- Turns a picker's gripper by a quarter as a small air cylinder moves 15 mm.
- Datum: end face of the cylinder's rod, retracted; z along the stroke.
- Rod: M5 internal thread, 11 mm deep.
- Guide: a plain 12 mm bore in aluminium from z −6 to 54. The part must stay inside it when pushed out.
- Pinion: 19 teeth, module 1, 20 degrees, 14 mm wide, its axis square to the bore at z 26 and 14.5 mm to the side. With the rod retracted, one of its teeth points straight at the bore's axis.
- Assembly: the part enters along the bore with the pinion already in place.
- Force: 157 N out, 132 N back, a few times a minute.
- 400 a year, little lubrication.

The pinion's pitch radius is 9.5 mm, so the rack's pitch line lies 5 mm from its own axis. On a round bar of 11.96 mm that leaves teeth 2 × √(6² − 5²) = 6.6 mm wide, enough for 157 N. A round rack lets the guide be a plain drilled and reamed hole, and the wide pinion keeps it from turning.

It is 38 mm long, so its end reaches z 53 when pushed out and stays just inside the bore. Twelve tooth gaps cover the travel. The last runs out of the end, so the rack can roll in past the fitted pinion.

The body and its M5 stud, 9 mm long, are turned from C45 in one piece. A 3.8 mm relief lets the shoulder seat on the rod. The teeth are cut and hardened, then the outside is ground, because a rough or distorted bar would wear the aluminium bore.

The model, in CadQuery:

```python
"""Wrist rack. Along its own z, the teeth toward -x; the last gap runs out of its end, so that it rolls in past the pinion."""

import math
import cadquery as cq

WRIST_Y = (-32, 28)
MODULE = 1
RACK_D = 12
RACK_L = 38
RACK_STUD = 9
RACK_TEETH = (-7, 4)
RACK_Y = WRIST_Y[0] + 6


def turned(profile):
    """Revolves a profile of (diameter, z)."""
    return cq.Workplane("XZ").polyline([(d / 2, z) for d, z in profile]).close().revolve(360, (0, 0, 0), (0, 1, 0))


def groove(d, z, width):
    return cq.Workplane("XY", origin=(0, 0, z)).circle(d / 2 + 10).circle(d / 2).extrude(width)


RACK_GAPS = [k * math.pi * MODULE - RACK_Y for k in range(RACK_TEETH[0], RACK_TEETH[1] + 1)]
RACK = [(4, -RACK_STUD), (5, 0.5 - RACK_STUD), (5, 0), (RACK_D - 1.04, 0), (RACK_D - 0.04, 0.5), (RACK_D - 0.04, RACK_L - 0.5), (RACK_D - 1.04, RACK_L)]
RACK_RELIEF = (3.8, -2, 2)

line, lean, half = MODULE - RACK_D / 2, math.tan(math.radians(20)), math.pi * MODULE / 4
rack = turned([(0, -RACK_STUD), *RACK, (0, RACK_L)]).cut(groove(*RACK_RELIEF))
gap = (
    cq.Workplane("XZ")
    .polyline([(line + depth, j * (half - depth * lean)) for depth, j in ((-2, -1), (1.25 * MODULE, -1), (1.25 * MODULE, 1), (-2, 1))])
    .close()
    .extrude(RACK_D, both=True)
)
for z in RACK_GAPS:
    rack = rack.cut(gap.translate((0, 0, z)))

result = rack
```
